We need a pocket clip for a steel pen with a hexagonal body, 8 mm across flats and 9.1 mm over the corners. A groove runs round the body, 3.95 ± 0.03 mm wide with a root diameter of 6.8 ± 0.03 mm. The clip must hold in that groove and go on without access from the pen's ends.

From the groove's rear wall it may reach 45 mm toward the point, and it may stand 4 mm above the flat it lies along. It grips cloth against that flat, 4 mm from the pen's axis.

It has to slide onto a 1 mm hem with one hand. On 0.5 mm cloth the pen must resist a 3 N pull; with a friction of 0.3 on both sides, that asks for 5 N of pressure. It must open 3 mm at the grip, 5,000 times, without a set. It is wiped with isopropanol and water. Quantity: 20,000 a year.

One stamping does both jobs: an open band that snaps into the groove from the side, and a leaf spring. It is 0.6 mm C67S spring strip, formed soft with 0.9 mm inside bends, then hardened, nickel plated and baked straight away, as hydrogen from the plating would embrittle it.

The band is 3.8 mm wide and wraps 125 degrees each way. Each side is formed 1.5 degrees further in than it sits, for grip, so the tips must open from 5.2 to 6.8 mm to go on, which by estimate just reaches yield, so it wraps no further.

The leaf runs 26.5 mm from root to foot and narrows from 4 to 2 mm to spread the bending. Two ears curl under it as a smooth foot with a 30 degree entry ramp. Formed 7 degrees further down than it sits, it should press with 4.1 N on 0.5 mm cloth. That holds 2.5 N, short of the 3 N asked. Before it is made, the 7 degrees must become 9: the foot then springs 0.9 mm further, which at 1.4 N/mm adds 1.3 N. It presses with 5.4 N and holds 3.2 N. Opened 3 mm, the root then sees about 950 MPa instead of 800, still below the 1,200 MPa or so at which C67S yields when tempered to 450 HV. Set and life need a rig test.

The model, in CadQuery:

```python
"""Clip, as it sits on the pen, with band and leaf sprung.

x runs from the clip's rear edge toward the point, z from the pen's axis.
The rear edge lies at the groove's rear wall, but for the band's play.
"""

import cadquery as cq
from math import acos, cos, degrees, radians, sin, tan

LENGTH = 145
HEX_AF = 8
GROOVE_D = 6.8  # +-0.03; the band lies flush with the flats
STRIP = 0.6
BEND_R = 1.5 * STRIP  # formed soft, then hardened
CLIP_LENGTH = 38.5
CLIP_TOP = 7.1
BAND_W = 3.8  # 0/-0.05
BAND_WRAP = 125  # each wing, from the leaf; longer ones would not spring over the groove's root
NECK_LEAN = 15
BLEND_R = 4  # from wing to leaf
HEEL, HEEL_DEPTH, HEEL_R = 0.5, 2, 2  # the rounded rear end of the back
LEAF_W, FOOT_W = 4, 2  # at the root, and from the knee on
ROOT_X, KNEE_X = 8, 26
DROOP, SWEEP = 1, 3  # degrees: the leaf falls from root to knee, and rises from there to the tip
LEAF_R = 5  # of these two bends; the slight bow that the preload adds between them is left off
FOOT_X = 34.5
FOOT_R = 1.5
END_R = 1
EAR_ANGLE = 165  # the ears are curled under until they all but meet
ENTRY_ANGLE, EXIT_ANGLE = 30, 45
HEX_AC = HEX_AF / cos(radians(30))
OUTER_R = BEND_R + STRIP
BAND_R = GROOVE_D / 2 + STRIP  # outside
ROOT_Z = CLIP_TOP - STRIP / 2
KNEE_Z = ROOT_Z - (KNEE_X - ROOT_X) * tan(radians(DROOP))
WING_ANGLE = 90 + NECK_LEAN
FOLD_CENTRE = cq.Vector(  # across and along the neck
    LEAF_W / 2 * cos(radians(NECK_LEAN)) - (CLIP_TOP - OUTER_R) * sin(radians(NECK_LEAN)),
    LEAF_W / 2 * sin(radians(NECK_LEAN)) + (CLIP_TOP - OUTER_R) * cos(radians(NECK_LEAN)),
)
FLARE_ANGLE = degrees(acos((FOLD_CENTRE.x + OUTER_R + BEND_R) / (BAND_R + BEND_R)))
NECK_LENGTH = FOLD_CENTRE.y - (BAND_R + BEND_R) * sin(radians(FLARE_ANGLE))
CURL_ANGLE = BAND_WRAP - WING_ANGLE + FLARE_ANGLE
WING_VIEW = 45
WING = [(HEEL, STRIP, 0), (HEEL, -HEEL, HEEL_R), (0, -HEEL_DEPTH, HEEL_R), (0, -HEX_AC, 0),
        (BAND_W, -HEX_AC, 0), (BAND_W, 0, BLEND_R), (ROOT_X, 0, 0), (ROOT_X, STRIP, 0)]
FOOT_AT, TIP_AT = FOOT_X - KNEE_X, CLIP_LENGTH - KNEE_X
EAR_DEPTH = KNEE_Z + STRIP / 2 + FOOT_AT * sin(radians(SWEEP)) - HEX_AF / 2  # down to the flat
RAMP_DEPTH = EAR_DEPTH - FOOT_R + FOOT_R / cos(radians(ENTRY_ANGLE + EXIT_ANGLE) / 2)  # where the two ramps meet
EAR = [(FOOT_AT - RAMP_DEPTH / tan(radians(EXIT_ANGLE + SWEEP)), 0, 0), (FOOT_AT, -RAMP_DEPTH, FOOT_R),
       (TIP_AT, (TIP_AT - FOOT_AT) * tan(radians(ENTRY_ANGLE - SWEEP)) - RAMP_DEPTH, END_R), (TIP_AT, 0, 0)]


def outline(corners):
    points = [(x, height) for x, height, _ in corners]
    sketch = cq.Sketch().polygon(points + points[:1])
    for x, height, radius in corners:
        if radius:
            sketch = sketch.vertices(cq.NearestToPointSelector((x, height, 0))).fillet(radius).reset()
    return sketch


def polar(length, angle):
    return cq.Vector(length * cos(radians(angle)), length * sin(radians(angle)))


def flange(corners, width, angle, length, arcs=(), view=0):
    """Folded down by angle from a back of this width, straight for length, then along arcs (radius, angle); cut to corners."""
    start = at = cq.Vector(width / 2, STRIP / 2)
    heading = 0
    outside = cq.Workplane("YZ").moveTo(at.x, at.y)
    for radius, turn, straight in [(OUTER_R, -angle, length)] + [(r, a, 0) for r, a in arcs]:
        middle = at + polar(2 * radius * sin(radians(abs(turn) / 4)), heading + turn / 4)
        at = at + polar(2 * radius * sin(radians(abs(turn) / 2)), heading + turn / 2)
        outside = outside.threePointArc((middle.x, middle.y), (at.x, at.y))
        heading += turn
        if straight:
            at = at + polar(straight, heading)
            outside = outside.lineTo(at.x, at.y)
    trim = (
        cq.Workplane(cq.Plane(cq.Location((0, width / 2, STRIP / 2), (1, 0, 0), 90 + view)))
        .workplane(offset=-2 * HEX_AF)
        .placeSketch(outline(corners))
        .extrude(4 * HEX_AF)
        .val()
    )
    # The skin is all but the ends and the closing side of this block
    closing = cq.Vector(CLIP_LENGTH / 2, (start.x + at.x) / 2, (start.y + at.y) / 2)
    skin = (
        outside.close()
        .extrude(CLIP_LENGTH)
        .faces("not |X")
        .filter(lambda face: (face.Center() - closing).Length > 1e-4)
    )
    pieces = [
        cq.Solid.makeSolid(face.thicken(-STRIP).Shells()[0])
        for side in skin.vals()
        for face in side.intersect(trim).Faces()
    ]
    folded = cq.Workplane(obj=pieces[0])
    for piece in pieces[1:]:
        folded = folded.union(piece)
    return folded.val()


wing = flange(WING, LEAF_W, WING_ANGLE, NECK_LENGTH, [(BEND_R, FLARE_ANGLE), (BAND_R, -CURL_ANGLE)], WING_VIEW)
ear = flange(EAR, FOOT_W, EAR_ANGLE, EAR_DEPTH)
knee = cq.Location((KNEE_X, 0, KNEE_Z), (0, 1, 0), -SWEEP)
tip = cq.Vector(*(knee * cq.Location((TIP_AT, 0, 0))).toTuple()[0])


def leaf_side(height):
    """Corners of the leaf's side view, at this height above its middle."""
    corners = []
    for x, z, before, after in [(HEEL, ROOT_Z, 0, 0), (ROOT_X, ROOT_Z, 0, -DROOP),
                                (KNEE_X, KNEE_Z, -DROOP, SWEEP), (tip.x, tip.z, SWEEP, SWEEP)]:
        lean = radians(before + after) / 2
        reach = height / cos(radians(after - before) / 2)
        radius = 0
        if before != after:
            radius = LEAF_R + STRIP / 2 + (height if before > after else -height)
        corners.append((x - reach * sin(lean), z + reach * cos(lean), radius))
    return corners


# Half of the leaf spring
clip = (
    cq.Workplane("XZ")
    .placeSketch(outline(leaf_side(-STRIP / 2) + leaf_side(STRIP / 2)[::-1]))
    .extrude(-LEAF_W / 2)
)
# It narrows from root to knee, which spreads the bending along it
clip = clip.cut(
    cq.Workplane("XY")
    .polyline([(ROOT_X, LEAF_W / 2), (KNEE_X, FOOT_W / 2), (LENGTH, FOOT_W / 2), (LENGTH, LEAF_W / 2)])
    .close()
    .extrude(HEX_AC)
)
# A wing of the band and an ear of the foot
clip = clip.union(wing.moved(cq.Location((0, 0, ROOT_Z)))).union(ear.moved(knee))
clip = clip.mirror("XZ", union=True)

result = clip
```
